- Sides and back of a welded wood firebox; 1,200 a year.
- Datum: centre line, casing front, underside of base. Millimetres.
- Floor plate's upper face z = 138, roof's underside z = 728, both welded to it.
- Inside it stand 25 of refractory and 3 of paper. Logs 508 long must lie at the back with 25 spare at each end, and the sides should face partly toward the room.
- Shut glass doors: back plane y = -14, unsealed, so the gap beside them should be small. Their lower hinge lugs pass at z = 236 to 239, back to y = -2.
- Mesh doors inside the opening swing against the jambs' inner faces at x = ±415.
- Sill: 3 thick, upper face z = 238, y = 2 to 72, welded between the jambs. The firebox's front below it is at y = 72.
- Door tracks outside: x = ±433.5.
- Load: up to 400 N of chimney, hot.

Heat and welding settle the material: 3 mm S235, laser-cut, folded and finished in stove paint after welding. One strip makes both jambs, both sides and the back, with two 15° and two 75° bends, so the hot rear corners have no weld.

From y = 90 the sides taper 15°. They face partly toward the room, and at the back, y = 510, the steel is 605 mm wide inside. With the lining in place 562 mm remains, 27 mm beyond each end of a log.

The jambs run forward to y = -12, 2 mm behind the shut doors, to narrow the unsealed gap. Ahead of y = 2 they start at z = 241, so that the hinge lugs pass below. Under the sill, the sheet ahead of the firebox's front is cut away.

The chimney hardly loads it: 400 N on about 1680 × 3 mm of section is 0.1 MPa.

The part in OpenSCAD (millimetres):

```openscad
// Firebox wall. Its jambs reach forward to the shut doors.

$fn = 96;

PLATE = 3;
WIDTH = 1042;
JAMB = 415;
FRONT = 72;
KNEE = 90;
BACK = 510;
TAPER = 15;
FLOOR = 138;
SILL = 238;
ROOF = 728;
LAND = 7;
DOOR_FRONT = -19;
DOOR_T = 5;
DOOR_BACK = DOOR_FRONT + DOOR_T;
DOOR_GAP = 1;
JAMB_END = DOOR_BACK + 2 * DOOR_GAP;

function mirrored(points) = concat(
    points,
    [for (i = [len(points) - 1 : -1 : 0]) [-points[i][0], points[i][1]]]
);

// A point this far inside the firebox's tapered wall.
function inside(y, gap = 0) =
    [JAMB - (y - KNEE) * tan(TAPER) - gap / cos(TAPER), y];

// The firebox's room, grown by t at the sides and back, its bends rounded to r.
// It runs on past the jambs' ends, which are trimmed square in the wall.
module room(t, r) {
    points = [
        [JAMB + t, JAMB_END - 2 * r],
        [JAMB + t, KNEE + t * tan(TAPER / 2)],
        inside(BACK + t, -t)
    ];
    offset(r = r) offset(delta = -r) polygon(mirrored(points));
}

module wall_profile() {
    difference() {
        room(PLATE, 2 * PLATE);
        room(0, PLATE);
        translate([-WIDTH / 2, JAMB_END - FRONT]) square([WIDTH, FRONT]);
    }
}

module wall() {
    difference() {
        translate([0, 0, FLOOR]) linear_extrude(ROOF - FLOOR) wall_profile();
        cube([WIDTH, 2 * (FRONT - LAND), 2 * (SILL - PLATE - LAND)], center = true);
        // room for the hinge lugs
        translate([-WIDTH / 2, 2 - FRONT, -(SILL + PLATE)])
            cube([WIDTH, FRONT, 2 * (SILL + PLATE)]);
    }
}

wall();
```
